A toy robot's arm begins here: this part joins a flexible cord to the pin that the arm swings on. Zero is the face of the fixed bush, measured outward along the pin.

- Bush: 13.9 mm across, with an 8.3 mm bore. A spring pulls our part onto it with 13 N, and their friction helps to hold the arm up.
- Pin: 7.9 mm across to 9.5 mm, then a 3 mm spigot to 19.5 mm. It must be fixed in this part.
- Cord: 7 mm braid, arriving square to the pin. Its wire core ends in an eye centred at 11.2 mm, 6.6 mm across and 1.7 mm thick with a 3.2 mm bore. The braid begins 4.2 mm from the eye's centre.

A child may pull with 90 N in any direction. Keep within 31 mm of the bush face. 40,000 a year.

A shape that looks the same at every arm angle suits a shoulder, so this is a 25 mm beech ball, turned and painted.

A flat 11.2 mm from the centre puts the eye in the middle of the ball. The flat is 11.1 mm across and lies wholly on the bush, where the spring's 13 N gives steady friction.

The pin hole is stepped: 8 mm across for 9.5 mm, then 3.1 mm across to 20 mm deep. The spigot passes through the eye into wood on the far side, so the core is held from both sides. Nearly 3 mm of wood remains beyond the drill point.

The cord hole is 7.1 mm across and runs 1.8 mm past the centre, where its conical end stops the eye in line with the spigot. The braid has 7.3 mm of glue length in the straight part of the hole: 90 N over π × 7 × 7.3 mm is 0.56 MPa. A 0.4 mm chamfer eases the braid in.

The part in FreeCAD (millimetres):

```python
"""Shoulder ball. The centre is at the origin; the pin enters from +z and the cord from +x."""

import math
import FreeCAD as App
import Part
from FreeCAD import Vector

GLUE = 0.1  # play of the glued spigot, added to its hole's diameter
LEAD, SMALL_LEAD = 0.5, 0.3  # lead-in chamfers
DRILL_POINT = 118
SHOULDER_D, SHOULDER_FLAT = 25, 11.2
PIN_D = 8
PIN_IN = 9.5
SPIGOT_L = 10  # the pin's tip passes through the eye of the arm's core, into the far side of the ball
SPIGOT_DEPTH = PIN_IN + SPIGOT_L + LEAD
CORD_HOLE_D, CORD_LEAD, CORD_PAST = 7.1, 1, 1.8  # the hole runs this far past the eye's centre, and its point stops the eye
LOCK_D = 3
LOCK_HOLE_D = LOCK_D + GLUE

SHOULDER_MOUTH = Vector(SHOULDER_D / 2, 0, 0)


def point_length(d):
    return d / 2 / math.tan(math.radians(DRILL_POINT / 2))


def bore(shape, mouth, direction, d, depth, lead=LEAD, pointed=False):
    """Cuts a blind hole from the mouth along the direction: flat from a Forstner bit, or pointed from a twist drill."""
    shape = shape.cut(Part.makeCylinder(d / 2, depth, mouth, direction))
    if lead:
        shape = shape.cut(Part.makeCone(d / 2 + lead, d / 2 - lead, 2 * lead, mouth, direction))
    if pointed:
        shape = shape.cut(Part.makeCone(d / 2, 0, point_length(d), mouth + direction * depth, direction))
    return shape


shoulder = Part.makeSphere(SHOULDER_D / 2)
shoulder.rotate(Vector(0, 0, 0), Vector(0, 0, 1), 180)  # keeps the seam away from the cord's hole
shoulder = shoulder.cut(
    Part.makeBox(SHOULDER_D, SHOULDER_D, SHOULDER_D, Vector(-SHOULDER_D / 2, -SHOULDER_D / 2, SHOULDER_FLAT))
)

top = Vector(0, 0, SHOULDER_FLAT)
down = Vector(0, 0, -1)
shoulder = bore(shoulder, top, down, PIN_D, PIN_IN, SMALL_LEAD)
shoulder = bore(shoulder, top, down, LOCK_HOLE_D, SPIGOT_DEPTH, lead=0, pointed=True)
shoulder = bore(
    shoulder, SHOULDER_MOUTH, Vector(-1, 0, 0), CORD_HOLE_D, SHOULDER_D / 2 + CORD_PAST, CORD_LEAD, pointed=True
)

result = shoulder.removeSplitter()
Part.show(result)
```
